- The fixed column of a small lift: it holds a vertical guide rail in front and the drive behind.
- Datum: x 0 the rail's middle, y 0 the rail's back (+y rearward), z 0 the bottom of a groove in the foot plate.
- Foot plate: groove 19.04 wide, 2 deep, from y -1.02; M5 screws from below at x ±6.5, y 10.5.
- Rail: 12 wide, z 3 to 128, M3 screws at z 15.5 and every 25 above it, five in all. It must be squared by one flank.
- Motor bracket on the rear: M4 at x ±8, z 62. Light barrier on the rear: 2 mm peg at z 134, M3 at z 144.
- The moving yoke starts at y 24 and must be stopped when its top reaches z 129; motor peak 120 N.
- Moving cheeks pass at x ±16.
- Load 2.2 N m from the carriage, tipping forward. With the head raised, the carriage's centre is at z 81.
- Yearly need 400.

Stiffness and a true rail seat decide this part, so it is milled from 6061-T6 and anodised against damp.

The body is 26 wide, which leaves 3 mm to each cheek, and 19 thick to fit the foot's groove. It is 153 high. The rail lies in a seat 1 deep and 12.2 wide: it is pushed against the left flank while it is screwed down, and the right flank stands 0.2 off.

Behind the seat 26 x 18 remains, so I = 12 600 mm⁴. The carriage's moment turns the top by at most 2200 x 81/(69 000 x 12 600) = 0.0002 rad, or about 0.02 mm at 100 mm in front.

The rail's threads are 7.5 deep, the foot's M5 threads 12 and the bracket's M4 threads 9. A 3.98 hole at x -9, z 131 takes a pressed 4 mm pin, whose underside meets the yoke at z 129.

The part in FreeCAD (millimetres):

```python
"""Lift upright.

The solid's y 0 is its front face, 1 in front of the rail's back; its x 0 and z 0 are the brief's.
"""

import FreeCAD as App
import Part
from FreeCAD import Vector

DOWN, FRONT, REAR = Vector(0, 0, -1), Vector(0, -1, 0), Vector(0, 1, 0)

PITCH = {3: 0.5, 4: 0.7, 5: 0.8, 10: 1, 14: 1}  # metric coarse; M10 x 1 for hose fittings, M14 x 1 for drains
LEAD_IN = 0.4
DOWEL_GRIP = 0.02
FOOT_H = 15
BASE_T = 2
BASE_Z = FOOT_H + BASE_T
BAY_CENTRE = 362
BARRIER_SCREW = 10
LIFT_RANGE = [-52, 1]
BAR_Y1 = 343
BLOCK_H = 13
RAIL_Z0 = 26
RAIL_L = 125
RAIL_W = 12
RAIL_PITCH = 25
RAIL_Y = BAR_Y1 + BLOCK_H
RAIL_ROOM = 0.2  # rail and carriage are each pushed against the left flank of their seat as they are screwed down; the right flank stands off by this
RAIL_HOLE_ZS = [RAIL_Z0 + RAIL_PITCH * (k + 0.5) for k in range(RAIL_L // RAIL_PITCH)]
UPRIGHT_W, UPRIGHT_Y0, UPRIGHT_Y1, UPRIGHT_Z1, UPRIGHT_SINK, UPRIGHT_SCREWS = 26, 355, 374, 176, 2, 13
SOLE_T = 8
SOLE_Z = BASE_Z + SOLE_T
BRACKET_SCREW_X = 8
BRACKET_SCREW_Z = 85
YOKE_Z = 139
YOKE_T = 12
HOME_BARRIER_Z = 157
STOP_D = 4


def bore(place, way, d, depth, lead=0):
    """A round hole down from the face, with a lead-in if it takes a fit."""
    into = way * -1
    tools = [Part.makeCylinder(d / 2, depth, place, into)]
    if lead:
        tools.append(Part.makeCone(d / 2 + lead, d / 2, lead, place, into))
    return tools


def tapped(place, way, d, depth):
    """A blind thread, drilled four pitches deeper."""
    return bore(place, way, d, depth) + bore(place, way, d - PITCH[d], depth + 4 * PITCH[d])


def span(x0, x1, y0, y1, z0, z1):
    """A box between limits."""
    return Part.makeBox(x1 - x0, y1 - y0, z1 - z0, Vector(x0, y0, z0))


UPRIGHT_AT = Vector(BAY_CENTRE, UPRIGHT_Y0, SOLE_Z - UPRIGHT_SINK)
UPRIGHT_SCREW_PLACES = [Vector(BAY_CENTRE + side * UPRIGHT_SCREWS / 2, (UPRIGHT_Y0 + UPRIGHT_Y1) / 2 + 2, SOLE_Z - UPRIGHT_SINK) for side in (-1, 1)]
BRACKET_SCREWS = [Vector(BAY_CENTRE + side * BRACKET_SCREW_X, UPRIGHT_Y1, BRACKET_SCREW_Z) for side in (-1, 1)]
HOME_BARRIER = Vector(BAY_CENTRE, UPRIGHT_Y1, HOME_BARRIER_Z)
TOP_STOP = Vector(BAY_CENTRE - 9, UPRIGHT_Y1, YOKE_Z + YOKE_T + LIFT_RANGE[1] + STOP_D / 2)

thick, height = UPRIGHT_Y1 - UPRIGHT_Y0, UPRIGHT_Z1 - SOLE_Z + UPRIGHT_SINK
upright = span(-UPRIGHT_W / 2, UPRIGHT_W / 2, 0, thick, 0, height)
upright = upright.cut(span(-RAIL_W / 2, RAIL_W / 2 + RAIL_ROOM, 0, RAIL_Y - UPRIGHT_Y0, 0, height))  # seat of the size 12 rail

holes = []
for z in RAIL_HOLE_ZS:
    holes += tapped(Vector(BAY_CENTRE, RAIL_Y, z), FRONT, 3, 7.5)
for place in UPRIGHT_SCREW_PLACES:
    holes += tapped(place, DOWN, 5, 12)
for place in BRACKET_SCREWS:
    holes += tapped(place, REAR, 4, 9)
holes += bore(HOME_BARRIER, REAR, 2.1, 4)
holes += tapped(HOME_BARRIER + Vector(0, 0, BARRIER_SCREW), REAR, 3, 6)
holes += bore(TOP_STOP, REAR, STOP_D - DOWEL_GRIP, thick, LEAD_IN)

for hole in holes:
    upright = upright.cut(hole.translated(UPRIGHT_AT * -1))

result = upright
Part.show(result)
```
